On top of our gripper's slide there is an opening to close, and a cable chain that needs its moving end held. One part should do both.

Datum: the slide plate's front face and top edge, x from its middle. The plate is 10 thick, with M3 threads in its top at x ±30, 5 behind the front face. A sheet cover surrounds the opening: side walls at x ±51 inside, front wall 56.5 ahead, top edge 1.5 above the plate. The chain is 22 wide and centred on x 7. The front of its end bracket stands 55 ahead, with two M3 holes at x 2.5 and 11.5, 30 above the plate. A 5 mm lead and a 4 mm tube come out of it and go down inside. The chain may tug with 10 N. The slide moves at 200 mm/s. 120 a year.

A flat lid with a tab folded up from its front edge does both jobs in one piece of 1.5 mm DC01, laser-cut and powder coated. At that thickness it lies level with the cover's top edge.

The lid is 101.4 wide, 0.3 clear of each side wall, and reaches from the front wall to the plate's rear. Two M3 screws hold it.

The tab is 24 wide, a little more than the chain, and 42 high. Clinch nuts M3 go into it from the front, so the chain is screwed on from behind and nobody has to hold a nut. A tug of 10 N at 30 mm on 24 x 1.5² / 6 = 9 mm³ gives 33 MPa at the bend. Beside the tab the lid's edge is set back 3 mm, which keeps it out of the bend.

Right behind the tab a window of 18 x 14 lets lead and tube down.

CAD program (FreeCAD, mm):

```python
"""Head lid."""

import FreeCAD as App
import Part
from FreeCAD import Vector
import math

CLEAR = {3: 3.4, 4: 4.5, 5: 5.5, 6: 6.6, 8: 9}
CLINCH = {3: 4.2, 4: 5.4, 5: 6.4}
SKIN = 1.5
COLUMN_HALF = 51
SLIDE_Y, SLIDE_Z, HEAD_FRONT = -92, (28, 216), -159.5
LID_HOLES = [(x, SLIDE_Y - 5) for x in (-30, 30)]
Z_CHAIN_X = 7
Z_CHAIN_MOVING = 258
Z_CHAIN_MOVING_HOLES = [(Z_CHAIN_X + x, Z_CHAIN_MOVING - 12) for x in (-4.5, 4.5)]
LID_Y = HEAD_FRONT + 1


def around(centre, points):
    return [(centre[0] + u, centre[1] + v) for u, v in points]


def both(half):
    return (-half, half)


def slab(x, y, z):
    return Part.makeBox(x[1] - x[0], y[1] - y[0], z[1] - z[0], Vector(x[0], y[0], z[0]))


def window(centre, w, h, radius, span):
    u, v = centre
    box = slab((u - w / 2, u + w / 2), (v - h / 2, v + h / 2), span)
    upright = [e for e in box.Edges if e.BoundBox.ZLength > (span[1] - span[0]) / 2]
    return box.makeFillet(radius, upright)


def holes(axis, centres, d, span):
    depth = span[1] - span[0]
    if axis == "Y":
        return [Part.makeCylinder(d / 2, depth, Vector(u, span[0], v), Vector(0, 1, 0)) for u, v in centres]
    return [Part.makeCylinder(d / 2, depth, Vector(u, v, span[0])) for u, v in centres]


def fold(line, t, span):
    """Bent sheet, lying to the left of the line; the inside radius is one thickness."""
    (_, top), (y, z), (end, _) = line
    x = span[0]
    r = 2 * t
    k = math.sqrt(0.5)

    def at(v, w):
        return Vector(x, v, w)

    def bend(radius):
        c = (y + r, z + r)
        return Part.Arc(
            at(c[0] - radius, c[1]),
            at(c[0] - radius * k, c[1] - radius * k),
            at(c[0], c[1] - radius),
        ).toShape()

    edges = [
        Part.LineSegment(at(y, top), at(y, z + r)).toShape(),
        bend(r),
        Part.LineSegment(at(y + r, z), at(end, z)).toShape(),
        Part.LineSegment(at(end, z), at(end, z + t)).toShape(),
        Part.LineSegment(at(end, z + t), at(y + r, z + t)).toShape(),
        bend(t),
        Part.LineSegment(at(y + t, z + r), at(y + t, top)).toShape(),
        Part.LineSegment(at(y + t, top), at(y, top)).toShape(),
    ]
    return Part.Face(Part.Wire(edges)).extrude(Vector(span[1] - span[0], 0, 0))


def make_head_lid():
    """Closes the head cover; its upright tab takes the cable chain. Origin: under the tab's front face."""
    tab = fold([(0, Z_CHAIN_MOVING - SLIDE_Z[1]), (0, 0), (10, 0)], SKIN, (Z_CHAIN_X - 12, Z_CHAIN_X + 12))
    lid = slab(both(COLUMN_HALF - 0.3), (2 * SKIN, SLIDE_Y - LID_Y), (0, SKIN))
    p = tab.fuse(lid).removeSplitter()
    cuts = holes("Z", around((0, -LID_Y), LID_HOLES), CLEAR[3], (0, SKIN))
    cuts += holes("Y", around((0, -SLIDE_Z[1]), Z_CHAIN_MOVING_HOLES), CLINCH[3], (0, SKIN))
    cuts.append(window((Z_CHAIN_X, 13), 18, 14, 3, (0, SKIN)))
    return p.cut(cuts).removeSplitter()


result = make_head_lid()
Part.show(result)
```
